Between the turning output of a large reducer and the robot turntable bolted on it there is a gap of 9.5 mm, to be filled by one spacer. The output face is 330 across, with a 276 spigot rising through the gap. On a 304 circle it has eighteen places 20° apart: a 10 mm dowel at −78° and seventeen M12 screws of class 12.9, which pass through into the turntable. Round the output stands the reducer's fixed case, 410 across and 2 mm lower, and the seal between the two needs a roof against dirt. The case's own screws are drawn out upward through a 20 mm hole in the turntable at radius 193 and −34°, which must stay open. The joint carries 9.8 kN m of torque and 12.4 kN m of tilt at rest, on an arm that reaches 2.7 m. Yearly need: 300.

Clamped solid, the spacer only sees pressure, so mild steel does. The accuracy lies in its faces: 0.05 mm out of parallel over 410 would show as 0.33 mm at 2.7 m. It is therefore laser cut from 10 mm plate and ground on both faces to 9.5.

The bore is 277, which leaves the spigot to centre the turntable itself. The rim goes out to 410, level with the fixed case, and so covers the seal with a 2 mm running gap.

All eighteen holes are 13.5, the dowel's too, because the dowel locates the turntable and not this ring. Friction carries the torque: 17 screws × 70 kN × 0.15 × 0.152 m is about 27 kN m, against 9.8. At −34° a notch 20 wide runs in from the rim to the case's screw circle, so a screw and its 18 mm head come straight up.

The model, in CadQuery:

```python
"""Waist plate. The spacer between carrier and turret, which roofs the reducer's output seal"""

import math
import cadquery as cq

STOCK = 3  # on cast faces that are machined
CLEAR = {3: 3.4, 4: 4.5, 5: 5.5, 6: 6.6, 8: 9, 10: 11, 12: 13.5, 16: 17.5, 20: 22}

WAIST_MOTOR_ANGLE = -78
WAIST_GEAR_OUTER = 410
WAIST_GEAR_CASE_RING = (386, 16, 12)  # circle, count, screw
WAIST_GEAR_OUTPUT_RING = (304, 18, 12)
WAIST_PLATE_T = 9.5  # ground from 10
GEAR_ROOM_D = 270
ACCESS_ANGLE, ACCESS_D = -34, 20  # the waist's case screws come out through this hole, one by one, and the turret lifts off with its reducer


def polar(radius, angle, about=(0, 0)):
    return about[0] + radius * math.cos(math.radians(angle)), about[1] + radius * math.sin(math.radians(angle))


def ring(circle, count, *_, start=None):
    """Points on a bolt circle."""
    return [polar(circle / 2, (180 / count if start is None else start) + 360 * k / count) for k in range(count)]


plate = (
    cq.Workplane("XY")
    .circle(WAIST_GEAR_OUTER / 2)
    .circle(GEAR_ROOM_D / 2 + STOCK + 0.5)
    .extrude(WAIST_PLATE_T)
)
screw_holes = (
    cq.Workplane("XY")
    .pushPoints(ring(*WAIST_GEAR_OUTPUT_RING, start=WAIST_MOTOR_ANGLE))
    .circle(CLEAR[12] / 2)
    .extrude(WAIST_PLATE_T)
)
access = (
    cq.Workplane("XY")
    .pushPoints([polar(WAIST_GEAR_CASE_RING[0] / 2 + ACCESS_D / 2, ACCESS_ANGLE)])
    .slot2D(2 * ACCESS_D, ACCESS_D, ACCESS_ANGLE)
    .extrude(WAIST_PLATE_T)
)

result = plate.cut(screw_holes).cut(access)
```
